Design the cross wall between the front drive bay and the battery bay of a sealed steel hull. The hull is 795 mm wide inside and 364.5 mm high. Measured from the middle of the floor's upper face, two 120 mm fans sit at 180 mm to either side and 77.5 mm up, with screws on a 105 mm square; their air must return above them. Cables pass in bought grommets for 50 mm holes at (0, 77.5), (±55, 152.5) and (±345, 317.5). On each side a horizontal rib meets the wall 157.5 mm up, over the outer 55 mm, and pulls outward with 1.7 kN when the wheels are loaded sideways. Bilge water must pass along the floor. 150 are needed a year.

This wall is a tie between the two ribs as well as a carrier for fans and cables. One flat sheet of 2 mm S235, laser cut, gives the outline and every hole in one operation; stitch welds join it to the hull.

Each fan has a 116 mm opening. Four 120 mm holes near the top return the air; together they have twice the fans' area. They start 217.5 mm above the floor, so an unbroken band remains between them and the openings below. The band is narrowest between a cable hole and an air hole, about 41 mm: 1,700 / (41 x 2) = 21 MPa, so thicker sheet would gain nothing.

Both lower corners are cut off by 20 mm. Bilge water passes there, and the cuts clear the weld in the hull's corner.

CAD program (FreeCAD, mm):

```python
"""Front bulkhead, drawn flat: x runs across the hull from its middle, and y is the height above the ground, called z in the comments below.

The floor's upper face lies at y = 182.5.
"""

import FreeCAD as App
import Part
from FreeCAD import Vector

TYRE_D = 520
AXLE_Z = TYRE_D / 2
SIDES = (1, -1)  # left, right
ENDS = (-1, 1)  # front, rear
THIN = 2
SKIN = 2.5  # belly and sides, of S355
HULL_X = 400
FLOOR_Z = 180
HULL_TOP = 547
INSIDE_X = HULL_X - SKIN
LIMBER = 20
GROMMET_HOLE = 50
PHASE_WAY, SENSE_WAY, LOOM_WAY = (55, 335), (0, AXLE_Z), (345, 500)  # cable ways (x, z) through the bulkheads
LEAD_WAY, BRANCH_WAY = (190, 445), (85, 445)
AIR_HOLES = {-1: ((75, 460, 120), (230, 460, 120)), 1: ((0, 475, 100), (272, 445, 80))}  # (x, z, diameter), above the band that ties the axle ribs
FAN_X = 180
FAN_HOLE = 116
FAN_PITCH = 105
FAN_SCREWS = [(side * FAN_PITCH / 2, end * FAN_PITCH / 2) for side in SIDES for end in ENDS]
M5_HOLE = 5.5


def outline(corners):
    """A face through corners (u, v)."""
    points = [Vector(u, v, 0) for u, v in corners]
    return Part.Face(Part.makePolygon(points + points[:1]))


def circles(d, places):
    return [Part.makeCylinder(d / 2, THIN, Vector(x, z, 0)) for x, z in places]


GROMMET_WAYS = {-1: [SENSE_WAY] + [(side * x, z) for x, z in (PHASE_WAY, LOOM_WAY) for side in SIDES]}
GROMMET_WAYS[1] = GROMMET_WAYS[-1] + [(side * x, z) for x, z in (LEAD_WAY, BRANCH_WAY) for side in SIDES]
end = -1

floor = FLOOR_Z + SKIN
half = [(INSIDE_X - LIMBER, floor), (INSIDE_X, floor + LIMBER), (INSIDE_X, HULL_TOP)]  # the cut corners let bilge water pass
wall = outline(half + [(-x, z) for x, z in reversed(half)]).extrude(Vector(0, 0, THIN))
holes = circles(GROMMET_HOLE, GROMMET_WAYS[end])
for x, z, d in (*AIR_HOLES[end], (FAN_X, AXLE_Z, FAN_HOLE)):
    holes += circles(d, [(side * x, z) for side in SIDES])
holes += circles(M5_HOLE, [(side * FAN_X + x, AXLE_Z + z) for side in SIDES for x, z in FAN_SCREWS])

result = wall.cut(holes)
Part.show(result)
```
